Hatch over a foam glider's cabin that also carries a turning camera. y is aft from the nose, z up from the skid under the tail, 1 mm below the belly's lowest point.
- Seat in the foam, seen from the side: straight lines through y, z of 127, 110; 154, 68; 243, 76.5; 249.5, 125. The fuselage is about 75 to 80 mm wide here, and the sides should be flush with it.
- Cabin opening below: 50 mm wide, y 151 to 241.
- Pan servo: upright axis on the centre line at y 207, underside of its ears at z 79.2. Case 22.8 × 12.2 mm, lying across, with the axis 6.1 mm from its left end; ear holes 27.8 mm apart for 2 mm screws. Stall torque 150 N mm.
- Leads pass up at y 229, with a plug of 10 × 6.5 mm.
- A foam battery stop ends 3.3 mm above the seat at y 157 to 169 and must be kept down.
- A rubber band at y 164 holds the hatch; it comes off for every battery, without tools.
- 20,000 a year.

Since it is lifted for every battery, the hatch needs to find its place and stay there under one rubber band. I mould it in ABS, 1.5 mm thick, as a tray that follows the seat's slopes. Its skirt is 5 mm deep and trimmed to the fuselage's outline.

Under the tray, two ribs reach into the 50 mm opening. Each has three beads that stand 0.7 mm beyond the opening's wall and bite into the foam, so the deck doesn't shift when the camera swings.

The floor slopes by about 5°, so the pan servo stands on a level plinth, in a window of 23.3 × 12.7 mm. Two bosses below take its ear screws. At stall each holds 150 / 27.8 = 5.4 N, little for a 2 mm screw. The cable slot is 16 × 9 mm and passes the plug. The underside lies 3.5 mm above the seat, 0.2 mm over the battery stop, and so keeps it in place.

The part in FreeCAD (millimetres):

```python
"""Deck."""

import math
import FreeCAD as App
import Part
from FreeCAD import Vector

HULL = [
    (0, 1, 53, 54, 55, 2.2), (1, 5, 49, 54, 58, 2.2), (3, 8, 46, 54, 62, 2.2), (10, 13, 39, 53, 68, 2.2),
    (25, 19, 30, 51, 76, 2.2), (50, 26, 22, 49, 83, 2.2), (90, 33, 14, 46, 90, 2.3), (140, 38, 8, 44, 97, 2.4),
    (190, 40, 4, 43, 109, 2.4), (245, 40, 1, 42, 117, 2.4), (300, 40, 1, 42, 117, 2.4), (350, 39, 2, 42, 117, 2.3),
    (400, 36, 5, 41, 122, 2.1), (440, 32, 7, 40, 125, 2), (462, 30, 9, 40, 122, 2), (472, 29, 10, 40, 115, 2),
    (477, 28, 11, 40, 99, 2), (481, 28, 11, 40, 84, 2.1), (490, 27, 12, 40, 76, 2.2), (520, 25, 15, 40, 73, 2.3),
    (580, 23, 17, 39, 64, 2.3), (660, 20, 18, 38, 58, 2.3), (740, 18, 18, 38, 56, 2.3), (790, 16, 17, 41, 57, 2.6),
    (815, 15, 9, 46, 61, 3), (838, 13, 0, 47, 61, 3), (856, 10, 9, 47, 59, 3), (865, 7, 22, 46, 55, 2.6),
    (869, 3, 36, 45, 51, 2.3)]  # the fuselage: y, half width, belly, height of the widest line, back, fullness of the upper half
BELLY_FULLNESS = 2.7
COCKPIT = [(127, 110), (154, 68), (243, 76.5), (249.5, 125)]  # the deck's seat: y, z
CABIN_HALF = 25
SERVO_9G = dict(l=22.8, w=12.2, ears=32.3, ear_t=2.5, pitch=27.8, hole=2, up=6.8, down=15.9, axis=6.1, collar=11.6, collar_h=4, spline=4.8, spline_h=3, screw=2)
DECK_T, DECK_WALL, DECK_SLOT = 5, 1.5, (229, 16, 9)  # depth of the skirt, wall; y, width and length of the cable slot, which passes the leads' plug
DECK_RIB_Y, DECK_RIB_H, DECK_RIB_T = (172, 228), 9, 1.4
CRUSH_Y, CRUSH_W, CRUSH_H = (182, 200, 218), 2, 0.7  # beads on the ribs that bite into the foam
PAN_Y = 207
PLINTH_Z = 79.2


def row_at(rows, s):
    """The row at station s, on curves that pass through all rows and never overshoot them."""
    k = min(max(sum(r[0] <= s for r in rows) - 1, 0), len(rows) - 2)
    step = rows[k + 1][0] - rows[k][0]
    t = (s - rows[k][0]) / step

    def slope(i, j):
        spans = [(rows[m + 1][0] - rows[m][0], rows[m + 1][j] - rows[m][j]) for m in (i - 1, i) if 0 <= m < len(rows) - 1]
        (h0, d0), (h1, d1) = spans[0], spans[-1]
        return 3 * (h0 + h1) / ((h0 + 2 * h1) * h0 / d0 + (2 * h0 + h1) * h1 / d1) if d0 * d1 > 0 else 0

    return (s, *((1 + 2 * t) * (1 - t) ** 2 * rows[k][j] + t * (1 - t) ** 2 * step * slope(k, j)
                 + t * t * (3 - 2 * t) * rows[k + 1][j] + t * t * (t - 1) * step * slope(k + 1, j) for j in range(1, len(rows[0]))))


def prism(points, way):
    return Part.Face(Part.makePolygon(points + points[:1])).extrude(way)


def block(x0, x1, y0, y1, z0, z1, r):
    """A box with rounded upright edges."""
    box = Part.makeBox(x1 - x0, y1 - y0, z1 - z0, Vector(x0, y0, z0))
    return box.makeFillet(r, [e for e in box.Edges if e.BoundBox.ZLength > (z1 - z0) / 2])


def hull_points(row, grow=0):
    """The left side of the fuselage at one row, from the belly up to the back."""
    y, half, belly, mid, back, full = row
    points = []
    for k in range(-8, 9):
        c, s, n = abs(math.cos(k * math.pi / 16)), math.sin(k * math.pi / 16), full if k > 0 else BELLY_FULLNESS
        r = (c ** n + abs(s) ** n) ** (-1 / n)
        points.append(Vector((half + grow) * c * r if abs(k) < 8 else 0, y, mid + ((back - mid if k > 0 else mid - belly) + grow) * s * r))
    return points


def hull_section(row, grow=0):
    points = hull_points(row, grow)
    curve = Part.BSplineCurve()
    curve.interpolate(Points=points + [Vector(-p.x, p.y, p.z) for p in points[-2:0:-1]],
                      PeriodicFlag=True, Tolerance=1e-6, Parameters=[float(k) for k in range(33)])
    return Part.Wire([curve.toShape()])


def hull_piece(y0, y1, grow=0, count=7):
    """A length of the whole fuselage, grown or shrunk."""
    sections = [hull_section(row_at(HULL, y0 + (y1 - y0) * k / (count - 1)), grow) for k in range(count)]
    return Part.makeLoft(sections, True, False, False, 8)


def ear_holes(s):
    return [(s["axis"] - s["l"] / 2 + k * s["pitch"] / 2, PAN_Y) for k in (-1, 1)]


def cockpit_line(lift):
    """The deck's seat, moved out of the foam by lift."""
    lines = []
    for a, b in zip(COCKPIT, COCKPIT[1:]):
        way = Vector(b[0] - a[0], b[1] - a[1], 0)
        way.normalize()
        lines.append((Vector(a[0], a[1], 0) + Vector(-way.y, way.x, 0) * lift, way))
    meet = lambda p, u, q, v: p + u * ((q - p).cross(v).z / u.cross(v).z)
    corners = [lines[0][0], *(meet(*a, *b) for a, b in zip(lines, lines[1:])), lines[-1][0] + lines[-1][1] * math.dist(*COCKPIT[-2:])]
    return [(p.x, p.y) for p in corners]


def cockpit_layer(low, high):
    points = cockpit_line(low) + cockpit_line(high)[::-1]
    return prism([Vector(-60, y, z) for y, z in points], Vector(120, 0, 0))


def floor_z(y, lift=DECK_T):
    (y0, z0), (y1, z1) = cockpit_line(lift)[1:3]
    return z0 + (z1 - z0) * (y - y0) / (y1 - y0)


DECK_ENDS = (COCKPIT[0][0] - 7, COCKPIT[-1][0] + 7)


def deck_plinth(grow, depth):
    mid = SERVO_9G["axis"] - SERVO_9G["l"] / 2
    half_l, half_w = SERVO_9G["ears"] / 2 + grow, SERVO_9G["w"] / 2 + grow
    return block(mid - half_l, mid + half_l, PAN_Y - half_w, PAN_Y + half_w, PLINTH_Z - depth, PLINTH_Z, 2)


def deck_outside():
    deck = hull_piece(*DECK_ENDS).common(cockpit_layer(0, DECK_T))
    return deck.fuse(deck_plinth(1.5, 3)).removeSplitter()


def deck_fittings():
    """Screw bosses for the pan servo, and two ribs whose beads wedge the deck into the cockpit."""
    fittings = []
    for x, y in ear_holes(SERVO_9G):
        fittings.append(Part.makeCone(2.7 - 6 * math.tan(math.radians(1)), 2.7, 6, Vector(x, y, PLINTH_Z - 7)))
    top, low = floor_z(DECK_RIB_Y[1]), floor_z(DECK_RIB_Y[0]) - DECK_RIB_H
    for side in (1, -1):
        x = side * (CABIN_HALF - 0.1)
        x0, x1 = sorted((x, x - side * DECK_RIB_T))
        y0, y1 = DECK_RIB_Y
        sections = []
        for z in (top, low):
            d = (top - z) * math.tan(math.radians(0.5))
            corners = [(x0 + d, y0 + d), (x1 - d, y0 + d), (x1 - d, y1 - d), (x0 + d, y1 - d), (x0 + d, y0 + d)]
            sections.append(Part.makePolygon([Vector(u, v, z) for u, v in corners]))
        fittings.append(Part.makeLoft(sections, True, True))
        bead = [(CABIN_HALF - 0.6, top), (CABIN_HALF - 0.6, low + 0.5), (CABIN_HALF + CRUSH_H, low + 4), (CABIN_HALF + CRUSH_H + 0.1, top)]
        for y in CRUSH_Y:
            fittings.append(prism([Vector(side * u, y - CRUSH_W / 2, z) for u, z in bead], Vector(0, CRUSH_W, 0)))
    return fittings[0].multiFuse(fittings[1:]).removeSplitter()


def deck_room():
    return hull_piece(*DECK_ENDS, -DECK_WALL).common(cockpit_layer(-12, DECK_T - DECK_WALL))


def deck_openings():
    s = SERVO_9G
    top = PLINTH_Z + 5
    low = top - 13
    openings = []
    for x, y, w, l, r in ((s["axis"] - s["l"] / 2, PAN_Y, s["l"] + 0.5, s["w"] + 0.5, 0.5), (0, *DECK_SLOT, 2)):
        openings.append(block(x - w / 2, x + w / 2, y - l / 2, y + l / 2, low, top, r))
    for x, y in ear_holes(s):
        openings.append(Part.makeCylinder(0.8, top - low, Vector(x, y, low)))
    return openings


room = deck_room()
deck = deck_outside().cut(room)
deck = deck.fuse(deck_fittings().common(room)).removeSplitter()
deck = deck.cut(deck_openings()).removeSplitter()

result = deck
Part.show(result)
```
